Design the part of a robot's gripper finger that presses on the work through a bonded rubber pad 2 mm thick. It sits on a carrier 12 mm wide, against a flat face. Two M3 screws come through that face from behind, 10 mm apart along the finger, and stand 5 mm out of it. Toward the palm the flat ends 8.6 mm from the inner screw, and beyond that the carrier's round eye stands 4.7 mm proud. The flat support ends 3.5 mm beyond the outer screw, but the tip must grip parts at least 20 mm beyond that screw. The two carriers' faces stand 100 mm apart when open, so to keep the gripper's opening of 85 mm between the pads, it may be at most 5.5 mm thick, and to enter bins at most 26 mm wide and 45 mm long. The grip force reaches 274 N and may act at the very end. Users swap tips for other jobs. 6,000 a year.

A plain plate does this job, and a plain plate is also what a user can copy for a special part. It is 40 × 22 mm with corners of R2, milled from 6061-T6. It starts 7 mm from the inner screw, 1.6 short of the end of the flat, and so clears the carrier's eye.

The screws decide the thickness. They stand 5 mm out of the carrier, so 5.5 mm, the most that the opening allows, holds them with 0.5 to spare under the rubber, and no screw can touch the work. The holes are tapped right through, which is simpler than a blind thread in so thin a plate.

The plate reaches 23 mm past the outer screw, 19.5 of them unsupported. With all 274 N at the end it bends with 274 × 19.5 = 5,340 N mm, or 48 MPa in a section of 22 × 5.5. That is far below yield, so it needs no rib. At 22 mm it is wider than the carrier and gives the pad a broad face, yet still enters a bin.

The part in FreeCAD (millimetres):

```python
"""Fingertip. z = 0 is the face under the pad, and the top face lies on the carrier; x runs from the plate's middle toward the finger's end.
TIP_FOOT, TIP_TOP and TIP_SCREWS are distances from the gripper's mounting face, and TIP_BACK is that of the open carrier's face from the gripper's axis."""

import FreeCAD as App
import Part
from FreeCAD import Vector

FINGER_W = 22
OPENING, PAD_T, TIP_FOOT, TIP_TOP, TIP_BACK, TIP_SCREWS = 85, 2, 114, 154, 50, (121, 131)

TIP_T, TIP_MIDDLE = TIP_BACK - OPENING / 2 - PAD_T, (TIP_FOOT + TIP_TOP) / 2


def fingertip_holes():
    return [Part.makeCylinder(3 / 2, TIP_T, Vector(y - TIP_MIDDLE, 0, 0)) for y in TIP_SCREWS]


tip = Part.makeBox(TIP_TOP - TIP_FOOT, FINGER_W, TIP_T, Vector(TIP_FOOT - TIP_MIDDLE, -FINGER_W / 2, 0))
tip = tip.makeFillet(2, [e for e in tip.Edges if e.BoundBox.ZLength > TIP_T / 2])
tip = tip.cut(fingertip_holes())

result = tip
Part.show(result)
```
